Each of a drone's two front legs joins a landing skid to the frame and leans 12° inward. Positions run up the leg from the skid's axis. The foot stands in a moulded socket for 24 mm tube, with its floor at 13.6 mm and a rivet at 28.6; a brace joint slides over the leg and is riveted at 156 mm; the top ends at 482 mm in a 40 mm deep socket with a rivet at 454. A spring clip that holds a folded arm is riveted on at 383.9 mm. All rivets are 4 mm and cross the leg in its plane of lean. A 44 kg landing at 3 g may come down on two legs, 650 N each. Wet grass and crop chemicals; 20,000 a year.

The sockets set 24 mm outside diameter and a length of 468.4 mm, so what remains is alloy, wall and holes. I saw drawn 6061-T6 tube with a 1 mm wall and paint it.

Bending decides the wall. With a 12° lean, 650 N has 135 N across the leg, and 156 mm up at the brace that makes 21 N m. The rivet hole there lies in the most stressed fibres; the section left has 309 mm³, so the stress is 68 MPa before the hole's own peak. That suits 6061. Straight compression adds only 10 MPa.

The four cross holes are 4.1 mm, go through both walls and lie in one plane, so one jig drills them without turning the tube. The arm clip's hole sits where the folded arm crosses the leg, well above the brace.

The model, in OpenSCAD:

```openscad
// Front leg.

$fn = 96;

GLUE_GAP = 0.2;
SKID_D = 22;
LEG_D = 24;
GEAR_WALL = 1;
TEE_WALL = 2.5;
TEE_DEPTH = 26;
BRACE_UP = 156;
LEG_TOP = 482;
LEG_SOCKET_DEPTH = 40;
RIVET_HOLE = 4.1;
ARM_CLIP_UP = 383.9;
eps = 0.1;

function tee_floor(run) = (run + GLUE_GAP) / 2 + TEE_WALL;
function tee_rivet(run) = tee_floor(run) + TEE_DEPTH / 2 + 2;

LEG_RIVET_UP = LEG_TOP - LEG_SOCKET_DEPTH + 12;

// A tube that lies along X.
module tube(d, wall, start, end) {
    translate([start, 0, 0])
        rotate([0, 90, 0])
            difference() {
                cylinder(d = d, h = end - start);
                translate([0, 0, -eps])
                    cylinder(d = d - 2 * wall, h = end - start + 2 * eps);
            }
}

// A hole through both walls of a tube that lies along X.
module across(x, d, hole = RIVET_HOLE) {
    translate([x, 0, 0])
        cylinder(d = hole, h = d + 4, center = true);
}

difference() {
    tube(LEG_D, GEAR_WALL, tee_floor(SKID_D), LEG_TOP);
    for (x = [tee_rivet(SKID_D), BRACE_UP, LEG_RIVET_UP, ARM_CLIP_UP])
        across(x, LEG_D);
}
```
